Warm air from a power inverter's cooler has to leave at the rear of a mower, while branches and hands stay out. Datum: the top right rear corner of the electrics shelf; x rearward, y right, z up (mm).

- An end plate stands at y 40. Its edge runs up at x 45 from z -175, turns forward with a radius of 130, and runs along z 50 to x -245. The cover follows this edge and joins it.
- The air comes from a fan with 8,300 mm² of open area, under the shelf at x -140, y -101. The cover should reach inward past the fan's far side, and its openings should total well above the fan's area.
- The inverter on the shelf fills x -240 to -40, y -176 to -26, z 0 to 80. Keep at least 5 clear.
- Rain, dust and vibration, no other load. 250 a year.

The end plate's edge is a straight, a curve and a straight, so the cover is a single band of 1.5 mm DC01, laser-cut flat and rolled to a 130 mm outside radius.

It is 241 mm wide and reaches to y -201, beyond the fan. Thirteen rows of thirteen hexagonal holes, 11 mm across flats, open 169 × 105 = 17,700 mm². That is twice the fan's area. Staggered rows keep webs of steel between them.

The inverter stands higher than the band's top, so a full-width band would run into it. The band is therefore whole only for 64° of the curve and stops about 11 mm behind the inverter. From there a lip 60 mm wide follows the end plate forward. Its inner edge passes the inverter with 6 mm to spare, and it stiffens the plate's edge.

The part in CadQuery (millimetres):

```python
"""Cooler cover. The perforated band, rolled over the rear of the shelf: the cooler's air leaves through it.
Drawn from the machine's origin, with the brief's axes: the shelf's top right rear corner lies at x 395, y 366, z 600."""

import math
import cadquery as cq

SHELF_RIGHT = 366
COWL_X, COWL_Z, COWL_R, COWL_INNER, COWL_T, COWL_STANDOFF = (150, 440), (425, 650), 130, 165, 1.5, 40  # the perforated cover round the right cooler


def polar(r, degrees):
    return r * math.cos(math.radians(degrees)), r * math.sin(math.radians(degrees))


def elevation(y=0):
    """Sketches in x and z; its normal is -y."""
    return cq.Workplane("XZ", origin=(0, y, 0))


COWL_Y, COWL_AXIS = SHELF_RIGHT + COWL_STANDOFF, (COWL_X[1] - COWL_R, COWL_Z[1] - COWL_R)
COWL_CELL, COWL_WRAP, COWL_LIP = 11, 64, 346  # the band is whole for so many degrees; beyond, a lip passes the inverter

(front, rear), (bottom, top) = COWL_X, COWL_Z
axis_x, axis_z = COWL_AXIS
pitch = COWL_CELL + 3.5

# Each row of vents: x, z and the slope of its outward normal
rows = [(rear, axis_z - pitch * (k + 0.75), 0) for k in range(4)][::-1]
for k in range(9):
    slope = math.degrees(pitch * (k + 0.75) / COWL_R)
    dx, dz = polar(COWL_R, slope)
    rows.append((axis_x + dx, axis_z + dz, slope))

band = (
    elevation(COWL_INNER)
    .moveTo(rear, bottom)
    .lineTo(rear, axis_z)
    .tangentArcPoint((axis_x, top), relative=False)
    .lineTo(front, top)
    .lineTo(front, top - COWL_T)
    .lineTo(axis_x, top - COWL_T)
    .tangentArcPoint((rear - COWL_T, axis_z), relative=False)
    .lineTo(rear - COWL_T, bottom)
    .close()
    .extrude(-(COWL_Y - COWL_INNER))
)

wrap_x, wrap_z = polar(2 * COWL_R, COWL_WRAP)
beyond = (
    elevation(COWL_LIP)
    .polyline([
        COWL_AXIS,
        (axis_x + wrap_x, axis_z + wrap_z),
        (front, axis_z + 2 * COWL_R),
        (front, axis_z),
    ])
    .close()
    .extrude(COWL_LIP - COWL_INNER)
)
band = band.cut(beyond)

# Hexagonal vents with their points up and down the band
for n, (x, z, slope) in enumerate(rows):
    nx, nz = polar(1, slope)
    cells = (
        cq.Workplane(cq.Plane(origin=(x, 0, z), xDir=(nz, 0, -nx), normal=(nx, 0, nz)))
        .workplane(offset=1)
        .pushPoints([(0, COWL_INNER + 18 + 16 * (k + n % 2 / 2)) for k in range(13)])
        .polygon(6, 2 * COWL_CELL / math.sqrt(3))
        .extrude(-4)
    )
    band = band.cut(cells)

result = band
```
